Above a robot's forearm, a rod holds the wrist level. It joins two bearing eyes, and this part is the length between them.

- Datum: the axis of the front eye. The rear eye's axis is parallel, 1,250 mm away.
- Both eyes are steel rings, 94 outside and 68 wide.
- Levers pass 2 mm from the eyes' side faces, so the rod must stay within their 68 width.
- Pull at rest: up to 4.1 kN. Allow 8 kN either way for hard stops.
- Stretch shows directly as tilt of the load, so keep it under 0.1 mm at rest.
- Painted machine in a dusty hall; 200 a year.

The force is small, so stiffness and a good joint to the eyes set the section. Box tube 70 × 40 × 4 in S355 has about 775 mm² of metal. At 4.1 kN it stretches 4,100 × 1,250 / (210,000 × 775) = 0.03 mm. It would buckle only near 250 kN.

The 40 side lies along the pins, 14 inside the eyes' faces on each side. The 70 side spans most of the 94 eye and gives a long weld.

Tube is sawn to length and both ends are coped to the eye's radius, so that tube and eyes meet closely for the weld. Welding closes the tube, so a 5 mm hole, 120 from the front eye, lets the hot air out.

The part in build123d (millimetres):

```python
"""Top rod."""

import math
from collections import namedtuple
from build123d import *

FOREARM = 1250
EYE_D, EYE_WIDTH = 94, 68
ROD_TUBE, TUBE_WALL, TUBE_R = (70, 40), 4, 8
Rod = namedtuple("Rod", "centres section offset")
TOP_ROD = Rod(FOREARM, ROD_TUBE, 0)
Round = namedtuple("Round", "x z r")  # an outline runs round this circle
Hole = namedtuple("Hole", "place d depth thread thread_depth sink reamed pitch", defaults=(0, 0, 0, False, 0))  # drilled along -z of its place


def outline(*points):
    """A face through corners (x, z) or (x, z, radius) and round the circles among them, counter-clockwise."""
    stations = [(Vector(p[0], p[1]), p.r if isinstance(p, Round) else 0) for p in points]
    runs = []
    for (a, ra), (b, rb) in zip(stations, stations[1:] + stations[:1]):
        out = (b - a).normalized().rotate(Axis.Z, -math.degrees(math.acos((ra - rb) / (b - a).length)))
        runs.append((a + out * ra, b + out * rb))
    with BuildSketch() as sketch:
        with BuildLine():
            for k, (start, end) in enumerate(runs):
                Line(start, end)
                if stations[(k + 1) % len(runs)][1]:
                    TangentArc(end, runs[(k + 1) % len(runs)][0], tangent=end - start)
        make_face()
        for p in points:
            if len(p) == 3 and not isinstance(p, Round):
                fillet(sketch.vertices().sort_by_distance((p[0], p[1], 0))[0], p[2])
    return sketch.face()


def turned(profile):
    """A solid of revolution about z from points (radius, z) or (radius, z, fillet)."""
    with BuildPart() as part:
        revolve(Plane.XZ * outline(*profile), Axis.Z)
    return part.part


def drill(holes):
    """Cuts these holes in the part that is being built."""
    tools = []
    for h in holes:
        r, wide = h.d / 2, (h.thread or h.d) / 2
        mouth = [(h.sink / 2, 0), (wide, wide - h.sink / 2)] if h.sink else [(wide, 0)]
        step = [(wide, -h.thread_depth), (r, -h.thread_depth)] if 0 < h.thread_depth < h.depth else []
        tools.append(h.place * turned([(0, 0), (0, -h.depth), (r if step else wide, -h.depth), *step[::-1], *mouth[::-1]]))
    add(tools, mode=Mode.SUBTRACT)


def cope_start(width):
    """Where a rod of this width ends, from the middle of its eye."""
    return math.floor(math.sqrt((EYE_D / 2) ** 2 - (width / 2) ** 2)) + 2


def rod_start(rod):
    return cope_start(rod.section[0] + 2 * rod.offset)


def vent(rod):
    """It lets the air out while the eyes are welded"""
    return Hole(Pos(120, rod.offset, rod.section[1] / 2), 5, TUBE_WALL + 1)


rod = TOP_ROD

start, section = rod_start(rod), rod.section
with BuildPart() as part:
    with BuildSketch(Plane.YZ.offset(start)), Locations((rod.offset, 0)):
        RectangleRounded(*section, TUBE_R)
        RectangleRounded(section[0] - 2 * TUBE_WALL, section[1] - 2 * TUBE_WALL, TUBE_R - TUBE_WALL, mode=Mode.SUBTRACT)
    extrude(amount=rod.centres - 2 * start)
    with Locations((0, 0), (rod.centres, 0)):
        Cylinder(EYE_D / 2, EYE_WIDTH, mode=Mode.SUBTRACT)
    drill([vent(rod)])

result = part.part
```
